- A spacer that holds a deck support beam above a sheet floor, one at each end of two beams.
- Floor to underside of beam: 42 mm.
- Both neighbours are fixed by M4 screws on the prop's axis. The screws reach up to 8.5 mm into it.
- Load: 100 N downward, when someone leans on the deck right above.
- One of the props passes through a 14 mm hole in a circuit board. At two others, a moving carriage stops 9 mm from the prop's axis, and the side of a fixed sleeve runs past 8.8 mm from it.
- Dry, inside a closed base.
- 6,000 a year, all alike.

Strength hardly matters here: 100 N on a 12 mm bar is 0.9 MPa. Room and cheap making decide, so the prop is a length of 12 mm round 6061, sawn to 42 mm, with an M4 thread in each end and tumbled edges.

The diameter suits the tightest places. It leaves 1 mm all round in the board's hole, 2.8 mm to the sleeve and 3 mm to the stopped carriage, and still gives the beam a broad seat around the screw.

The threads are 10 mm deep, more than the 8.5 mm that the screws reach. Both ends are the same, so the prop can't be fitted upside down.

CAD program (CadQuery, mm):

```python
"""Beam prop."""

import cadquery as cq

COVER_WALL = 3
DECK_Z = 61
FOOT_H = 4
TRAY_T = 2
TRAY_Z = FOOT_H + TRAY_T
BEAM_H = 10
PROP_D = 12
PROP_H = DECK_Z - COVER_WALL - BEAM_H - TRAY_Z


def turned(profile):
    """A piece revolved about z from (radius, z) corners."""
    return cq.Workplane("XZ").polyline(profile).close().revolve(360, (0, 0), (0, 1))


PITCH = {2: 0.4, 3: 0.5, 4: 0.7, 5: 0.8, 6: 1}
TAP_DEEP = {2: 5, 3: 6, 4: 10, 5: 12}


def tapped(d, deep=None):
    """A blind tapped hole going down from z = 0: thread, drilled run-out and drill point."""
    deep, core = deep or TAP_DEEP[d], (d - PITCH[d]) / 2
    floor = deep + 3 * PITCH[d]
    return turned([(0, 0), (0, -floor - 0.6 * core), (core, -floor), (core, -deep), (d / 2, -deep), (d / 2, 0)])


prop = (
    cq.Workplane("XY")
    .circle(PROP_D / 2)
    .extrude(PROP_H)
    .cut(tapped(4).rotate((0, 0, 0), (1, 0, 0), 180))
    .cut(tapped(4).translate((0, 0, PROP_H)))
)

result = prop
```
